Inside the base of a bench machine, a 7 mm mains cord comes up through a hole in the steel floor and must be gripped so that a 100 N tug never reaches its terminals. Design the piece that holds the M16 x 1.5 cable gland: its axis is horizontal, in line with the floor hole, and its sealing face stands 55 mm from that hole. The gland's nut is 22 mm across flats, the cord should bend no tighter than 22 mm radius, and the floor offers two M4 threads 22 mm apart, 69 mm from the hole. The base is dry, and 300 are needed a year.

The cord has to turn from vertical to horizontal and then take a pull at the gland, so this is a small upright on a foot. One bend in 2 mm stainless sheet gives both, and the laser cuts the holes in the same blank. It needs no coating.

The gland sits in a 16.2 mm hole, 32 mm above the floor, which leaves height for the cord's 22 mm bend. The upright is 36 mm wide, enough for the nut's 25.4 mm across corners.

A 100 N pull at 32 mm height bends the sheet with 3.2 N m. The section modulus is 36 x 2² / 6 = 24 mm³, so the stress at the bend is about 133 MPa, below the steel's yield of about 205 MPa. The 22 mm foot points away from the floor hole, and its two 4.5 mm holes lie 14 mm behind the gland's face.

The model, in CadQuery:

```python
"""Cord bracket, where it stands in the machine: the floor hole's axis is at x = -270, y = 240, and the floor's top at z = 23."""

import cadquery as cq

CLEARANCE = {3: 3.4, 4: 4.5, 5: 5.5, 6: 6.6}
BASE_Z = 20
FLOOR_T = 3
FLOOR_Z = BASE_Z + FLOOR_T
CORD_HOLE = (-270, 240)
GLAND_AT, GLAND_HOLE = (-215, CORD_HOLE[1], 55), 16.2  # an M16 gland grips the mains cord
CORD_BRACKET_W, CORD_BRACKET_FOOT, CORD_BRACKET_H, CORD_BRACKET_T = 36, 22, 47, 2
CORD_BRACKET_SCREWS = [(GLAND_AT[0] + 14, GLAND_AT[1] + y) for y in (-11, 11)]

(x, y, z), t = GLAND_AT, CORD_BRACKET_T
corners = [
    (x, FLOOR_Z + CORD_BRACKET_H),
    (x, FLOOR_Z),
    (x + CORD_BRACKET_FOOT, FLOOR_Z),
    (x + CORD_BRACKET_FOOT, FLOOR_Z + t),
    (x + t, FLOOR_Z + t),
    (x + t, FLOOR_Z + CORD_BRACKET_H),
]
bracket = (
    cq.Workplane("XZ", origin=(0, y, 0))
    .polyline(corners)
    .close()
    .extrude(CORD_BRACKET_W / 2, both=True)
    .edges(cq.selectors.NearestToPointSelector((x + t, y, FLOOR_Z + t)))
    .fillet(t)
    .edges("<X and <Z")
    .fillet(2 * t)
)
gland_hole = cq.Workplane("YZ", origin=GLAND_AT).circle(GLAND_HOLE / 2).extrude(t)
screw_holes = (
    cq.Workplane("XY", origin=(0, 0, FLOOR_Z))
    .pushPoints(CORD_BRACKET_SCREWS)
    .circle(CLEARANCE[4] / 2)
    .extrude(t)
)

result = bracket.cut(gland_hole).cut(screw_holes)
```
